Design the hub that carries a rear wheel of a 116 kg skid-steered robot on a fixed spindle. All positions are from the tyre's middle plane, negative toward the frame. The spindle is 20 mm in diameter from a shoulder at -76 mm, and a washer closes the stack at +6 mm. A spacer 25 mm in diameter and 58 mm long stands between the bearings' inner rings. The steel rim has a 55.4 mm bore and four 11 mm holes on a 100 mm circle, and rests on a face at -2 mm. A chain sprocket 7.2 mm thick, bore 50 mm, with four 6.6 mm holes on a 62 mm circle, runs with its middle at -93 mm. The frame's face is at -108 mm. The wheel carries up to 570 N, and a skid pushes it sideways with 460 N, 200 mm below the axle. The chain runs forward, rising by up to 29° once its idler has been raised to take up wear, pulls up to 2.2 kN and brings 108 N·m. Mud and water are normal. The yearly need is 50.

Everything here is round and concentric, so the hub is turned from 6061 bar and then drilled. Fifty a year would not repay a casting pattern and its machining.

Two sealed 20 × 42 × 12 mm bearings sit at the ends of the spindle's seat. The outer one is centred on the tyre, so it takes the wheel load directly. Their middles are 70 mm apart. The chain, 23 mm beyond the inner one, loads it with 2.2 × 93/70 = 2.9 kN. A skid adds 0.46 × 200/70 = 1.3 kN upright, and with the chain's rise of 29° the two make 3.7 kN, within the roughly 5 kN static rating.

The seats are bored to 41.98 mm for a press fit, and the bore narrows to 38 mm between them to form the shoulders. A 49.9 mm pilot centres the sprocket against an 11 mm flange with four M6 threads. The 120 mm wheel flange is 10 mm thick, with four M10 threads and a 55 mm spigot for the rim. Four 25 mm holes between the studs save weight.

CAD program (CadQuery, mm):

```python
"""Rear hub."""

import math
import cadquery as cq

SEAT_FIT = 0.02


def polar(radius, angle):
    return radius * math.cos(math.radians(angle)), radius * math.sin(math.radians(angle))


WHEELBASE = 673
WHEEL_X = 290
STUDS = [polar(50, 45 + 90 * k) for k in range(4)]
HUB_BACK, HUB_FACE, HUB_NOSE, HUB_SEAT = -12, -2, 6, -76  # from the tyre's middle
SPROCKET_BOLTS = [polar(31, 90 * k) for k in range(4)]
TOOTH_W = 7.2
AXLES = {"rear": (0, 197, 90), "front": (WHEELBASE, 217, 54)}  # y, the chain's plane, its links


def holes(d, depth, z, points):
    """Cutters for holes that run up from z."""
    return cq.Workplane("XY", origin=(0, 0, z)).pushPoints(points).circle(d / 2).extrude(depth)


axle = "rear"

seat = AXLES[axle][1] + TOOTH_W / 2 - WHEEL_X
end, r = seat - 6.6, (42 - SEAT_FIT) / 2  # seats of two 6004 bearings
part = (
    cq.Workplane("XZ")
    .polyline([(21.5, end), (24.45, end), (24.95, end + 0.5), (24.95, seat), (38, seat), (38, seat + 11), (25, seat + 11), (25, HUB_BACK), (60, HUB_BACK),
               (60, HUB_FACE - 1), (59, HUB_FACE), (27.5, HUB_FACE), (27.5, HUB_NOSE - 1), (26.5, HUB_NOSE), (21.5, HUB_NOSE), (r, HUB_NOSE - 0.5),
               (r, HUB_NOSE - 12), (19, HUB_NOSE - 12), (19, HUB_SEAT + 12), (r, HUB_SEAT + 12), (r, end + 0.5)])
    .close()
    .revolve(360, (0, 0, 0), (0, 1, 0))
)
part = part.cut(holes(10, HUB_FACE - HUB_BACK, HUB_BACK, STUDS))
part = part.cut(holes(25, HUB_FACE - HUB_BACK, HUB_BACK, [polar(43, 90 * k) for k in range(4)]))  # lightening holes
part = part.cut(holes(6, 11, seat, SPROCKET_BOLTS))

result = part
```
